In a counterbalanced arm, a long link joins the arm's tail to the lever that carries the counterweight. This is its middle; the end fittings are separate.

- The end pins are 1,370 mm apart. A third pin, for a crank, lies 880 mm from the upper one.
- Each end fitting has a spigot 35.8 mm in diameter and 20 mm long, and a shoulder 62 mm from its pin.
- The crank's pin screws into a 24 mm round boss, which passes right across the link.
- The lower end works in a slot 44 mm wide.
- Greatest pull: 4.7 kN.
- All three fittings are joined for good; the shop can weld.
- The link is in plain view and gets knocked in transport.
- Yearly need: 200.

A straight pull between two pins suits a plain tube. The spigots ask for a 36 mm bore, and a 2 mm wall brings the outside to 40 mm, which leaves 2 mm on each side in the slot. Length follows from the shoulders: 1,370 − 2 × 62 = 1,246 mm.

The weakest place is the cross hole for the boss, 24.2 mm through both walls. About 134 mm² of steel is left there, so 4.7 kN gives 35 MPa, before counting what the welded boss puts back. S235 is ample and welds readily.

The tube is sawn to length and cross-drilled 818 mm from its upper end. It needs no other machining, because it carries no bearing seat.

The part in CadQuery (millimetres):

```python
"""Link tube."""

import cadquery as cq

UPRIGHT, LOWER = 880, 490  # from the upper pin, at x = 0, to the crank's pin, and from there to the lower pin

LINK_D = 40
LINK_WALL = 2
EYE_NECK = 62


def make_link_tube():
    tube = (
        cq.Workplane("YZ", origin=(EYE_NECK, 0, 0))
        .circle(LINK_D / 2)
        .circle(LINK_D / 2 - LINK_WALL)
        .extrude(UPRIGHT + LOWER - 2 * EYE_NECK)
    )
    pin_hole = (
        cq.Workplane("XZ", origin=(UPRIGHT, 0, 0))
        .circle(24.2 / 2)
        .extrude(LINK_D, both=True)
    )
    return tube.cut(pin_hole)


result = make_link_tube()
```
